Needed: the hollow pivot on which one eyepiece housing of a binocular microscope turns, with the light passing through its middle.

Distances are from the microscope body's rear face, which has an M12 x 0.75 thread, 7.5 mm deep. Two washers with 13.2 mm bores cover the first 2.41 mm. The housing's floor follows, up to 4.91 mm, with a 13 mm hole that turns on this part. The housing's inner wall comes within 8.3 mm of that hole's axis. Behind it lies an O-ring, 13 x 1.5 mm, which this part must squeeze by about a fifth, so that the housing turns smoothly and stays put. Tightening must not change that squeeze. A prism passes 8.8 mm behind the face.

The housing weighs about 0.1 kg, with its centre of mass some 35 mm back. The light needs a 9 mm opening. It is fitted from behind, inside the housing. Two per microscope, 2,000 a year.

This is a shoulder screw with a hole through it. The shoulder seats on the body's face and is 6.1 mm long, so the O-ring always gets 6.1 - 4.91 = 1.19 mm, a squeeze of 21 %, however hard the screw is tightened. The O-ring drags on the head whenever the housing is turned, so thread lock must keep the screw from working loose.

The bearing is 12.96 mm across, for 0.04 mm of play in the housing. A 16.2 mm head covers the O-ring, which is 16 mm across, and ends at 8.3 mm, 0.5 mm short of the prism. It clears the housing's wall by 0.2 mm, of which the bearing's play can take 0.02 mm. A 16.5 mm head would clear it by only 0.05 mm, and ordinary tolerances could use up what the play leaves, so that it would rub. A slot across it, 1 mm deep, takes a flat key.

The 9.5 mm bore clears the light. It leaves a wall of 0.7 mm at the thread's relief, where the housing's weight causes under 1 MPa.

Free-cutting brass runs well against aluminium without a coating. Thread, shoulder and bore are turned in one chucking, so they share an axis; only the slot is milled.

The model, in OpenSCAD:

```openscad
// Journal. A hollow shoulder screw, slotted for its key.

$fn = 96;

JOURNAL_D = 13;
JOURNAL_THREAD = 12;
JOURNAL_L = 6.1;
JOURNAL_HEAD = 2.2;
JOURNAL_SLOT = 2.381;
JOURNAL = [
    [4.75, -6],
    [JOURNAL_THREAD / 2 - 0.5, -6],
    [JOURNAL_THREAD / 2, -6 + 0.5],
    [JOURNAL_THREAD / 2, -1.5],
    [5.45, -1.5],
    [5.45, 0],
    [JOURNAL_D / 2 - 0.02, 0],
    [JOURNAL_D / 2 - 0.02, JOURNAL_L],
    [8.1, JOURNAL_L],
    [8.1, JOURNAL_L + JOURNAL_HEAD - 0.2],
    [8.1 - 0.2, JOURNAL_L + JOURNAL_HEAD],
    [4.75, JOURNAL_L + JOURNAL_HEAD],
];

module slot() {
    translate([0, 0, JOURNAL_L + JOURNAL_HEAD])
        cube([20, JOURNAL_SLOT, 2], center = true);
}

module journal() {
    difference() {
        rotate_extrude() polygon(JOURNAL);
        slot();
    }
}

journal();
```
